On top of a teaching robot's electronics lies a platform for its camera head, display and antennas. From the camera's pan axis, with x to the rear, it stands on two M3 pillars at (-15, ±32) and two M2.5 spacers at (0, ±29), with nothing behind them. The pan servo hangs through it: a case 12.2 mm wide from y = -6.1 to 16.7, M2 ear screws at y = -8.6 and 19.2, and a lead that leaves the -y end. The display, read from above, has M2 holes 40 × 11 mm apart about (32, -35). Antenna sockets of 6.35 mm stand at (63, ±39.5). A heat sink below, at x = 14 to 72, needs air, and the camera's leads must pass down. Pupils may lift the whole robot, 24 N, by the rear edge. Volume: 2,000 a year.

Everything mounts through one flat sheet, so it is laser cut from 2 mm 6061-T6, stiff and never bent, and powder coated white. It measures 92 × 93 mm with 8 mm corners and ends at x = 71, behind the antennas.

The lift is the hardest load. At the rear supports the moment is 24 N × 71 mm = 1.7 N m. The servo's opening and the screw holes leave 57 mm of width there, so the stress is 1,700 / 38 = 45 MPa. Across the large window and the display's, 33 mm remain and the stress is about the same, far below yield.

The large window, 33 × 52 mm, vents the heat sink and passes the camera's leads. The servo's window is cut 0.25 mm clear all round, which leaves about 0.15 mm of play under a coat of 0.1 mm, and runs on into both ear holes. A notch 1.5 mm deep lets the lead through with the case.

The coat narrows every hole, so the M2 holes are cut 2.4 mm, the M2.5 ones 2.9 and the antenna holes 6.6.

The model, in build123d:

```python
"""Deck."""

from build123d import *

SHEET = 2  # thickness
CLEAR = {1.6: 1.8, 2: 2.2, 2.5: 2.7, 3: 3.4, 4: 4.5}  # clearance holes
COATED = {2: 2.4, 2.5: 2.9}
STACK_HOLES = [(x, y) for x in (0, 86) for y in (-29, 29)]  # Jetson Nano carrier pattern
PILLARS = [(-15, -32), (-15, 32)]
DECK_AT, DECK, DECK_R = (25, 0), (92, 93), 8
DECK_WINDOW_AT, DECK_WINDOW = (43.5, 0), (33, 52)
PAN_LEAD_NOTCH = (4.2, 1.5)  # lets the pan servo's lead through with its case
ANTENNAS = [(63, -39.5), (63, 39.5)]
SMA_HOLE = 6.6
DISPLAY_AT = (32, -35)
DISPLAY_PITCH = (40, 11)
DISPLAY_WINDOW = (28, 8)
MICRO = (22.8, 12.2)
MICRO_AXIS = 6.1
MICRO_MID = MICRO_AXIS - MICRO[0] / 2
MICRO_HOLES = (MICRO_MID - 13.9, MICRO_MID + 13.9)

with BuildPart() as deck:
    with BuildSketch():
        with Locations(DECK_AT):
            RectangleRounded(*DECK, DECK_R)
        with Locations(DECK_WINDOW_AT):
            RectangleRounded(*DECK_WINDOW, 2, mode=Mode.SUBTRACT)
        with Locations(DISPLAY_AT):
            RectangleRounded(*DISPLAY_WINDOW, 1, mode=Mode.SUBTRACT)
            with GridLocations(*DISPLAY_PITCH, 2, 2):
                Circle(COATED[2] / 2, mode=Mode.SUBTRACT)
        with Locations((0, -MICRO_MID)):  # micro servo window; it runs on into both screw holes
            Rectangle(MICRO[1] + 0.5, MICRO[0] + 0.5, mode=Mode.SUBTRACT)
            SlotCenterToCenter(MICRO_HOLES[1] - MICRO_HOLES[0], COATED[2], rotation=90, mode=Mode.SUBTRACT)
        with Locations((0, -MICRO_AXIS - 0.25)):
            Rectangle(PAN_LEAD_NOTCH[0], 2 * PAN_LEAD_NOTCH[1], mode=Mode.SUBTRACT)
        with Locations(*PILLARS):
            Circle(CLEAR[3] / 2, mode=Mode.SUBTRACT)
        with Locations(*STACK_HOLES[:2]):
            Circle(COATED[2.5] / 2, mode=Mode.SUBTRACT)
        with Locations(*ANTENNAS):
            Circle(SMA_HOLE / 2, mode=Mode.SUBTRACT)
    extrude(amount=SHEET)

result = deck.part
```
